A cabinet door is limited to 110 degrees by a flat stay whose pin slides along the inside of the door. Your part guides that pin and stops it. Datum: the door's inner face, mid-width, and the upper face of the stay.

The pin is a 7 mm shoulder screw standing up from the stay, with 3 mm between the stay and its 11 mm head. It runs parallel to the door, 15.5 mm behind it, from x = -129.2 (shut) to x = 78.4 (fully open). A wave washer under the head, 1.8 mm high when free, must be held at 1.0 mm to brake the door wherever it is left. The shut position is set by the door's foam seal, not by the pin. That foam is 10 mm wide and starts 9 mm below the stay's upper face.

Someone pushing the open door with 50 N loads the pin with 320 N, at 30 degrees to its path and away from the door. Indoor use, 3,000 a year.

The pin needs a straight slot in a shelf that stands off the door. An angle in 2 mm DC01 does it: laser cut, one bend, welded to the door and powder coated with it.

The thickness also sets the brake. Of the 3 mm under the screw's head the bare shelf takes 2, and the wave washer gets its 1.0 mm. Powder, some 0.07 mm on each face, would leave it only 0.86 mm, so both faces of the shelf must be masked before the door is coated.

The slot is 7.5 mm wide for the 7 mm pin. Its right end lies at x = 81.9, exactly where the pin's edge arrives at 110 degrees. At the left it runs 3 mm beyond the shut position, so the pin never keeps the door off its seal. The 320 N press on 7 x 2 mm, which is 23 MPa.

The shelf reaches 26.5 mm from the door and leaves a 7.25 mm strip outside the slot. The welded leg points upward, 16 mm high overall; pointing down, it would run into the foam. The rail is 286 mm long. Its welds and the strip still have to be tested under the 50 N push.

The model, in OpenSCAD:

```openscad
// Stay rail. x = 0 is the door's mid-width, y = 0 its outer face, 1.5 mm in front of the inner one;
// z = 0 lies 2.5 mm above the stay's upper face. y runs into the cabinet, z up.

$fn = 96;

SHEET = 1.2;  // the cabinet's sheet; the rail's thickness and inside bend radius are STAY_T
LIP_Y = 5.5;
DOOR_W = 392;
DOOR_T = 1.5;
EYE = 5.2;
BODY_LEAF = 2;
DOOR_LEAF = 2.5;
HINGE_X = DOOR_W / 2 - DOOR_T - DOOR_LEAF - EYE / 2;
HINGE_Y = LIP_Y + SHEET + BODY_LEAF + EYE / 2;
SWING = 110;
STAY_L = 200;
STAY_T = 2;
STAY_PIN = 7;
SHOULDER = 3;
STAY_RAIL = 286;
HINGE_AT = [HINGE_X, HINGE_Y];
STAY_AT = [70, 35];
SLOT_Y = 17;
STAY_SEEN = [for (turn = [0, SWING])
    HINGE_AT + [[cos(turn), sin(turn)], [-sin(turn), cos(turn)]] * (STAY_AT - HINGE_AT)];  // from the door, shut and open

function slot_x(at) = at[0] - sqrt(pow(STAY_L, 2) - pow(at[1] - SLOT_Y, 2));

SLOT_SHUT = slot_x(STAY_SEEN[0]);
SLOT_OPEN = slot_x(STAY_SEEN[1]);

// Section of a bent sheet: outer corner at the origin, inside bend radius as given.
module folded(width, height, thickness, radius) {
    outer = radius + thickness;
    intersection() {
        square([width, height]);
        difference() {
            offset(r = outer) translate([outer, outer]) square([width, height]);
            offset(r = radius) translate([outer, outer]) square([width, height]);
        }
    }
}

// A shelf for one of the stay's pins; the upright leg is welded on at y = back.
module angle(length, back, reach, leg) {
    z = -SHOULDER / 2;
    rotate([90, 0, 90])
        linear_extrude(height = length, center = true)
            translate([back, z - STAY_T / 2])
                folded(reach - back, leg + STAY_T / 2, STAY_T, STAY_T);
}

difference() {
    angle(STAY_RAIL, DOOR_T, SLOT_Y + 11, 15);
    translate([0, 0, -SHOULDER])
        linear_extrude(height = SHOULDER)
            hull()
                for (x = [SLOT_SHUT - 3 + 0.25, SLOT_OPEN - 0.25])
                    translate([x, SLOT_Y]) circle(d = STAY_PIN + 0.5);
}
```
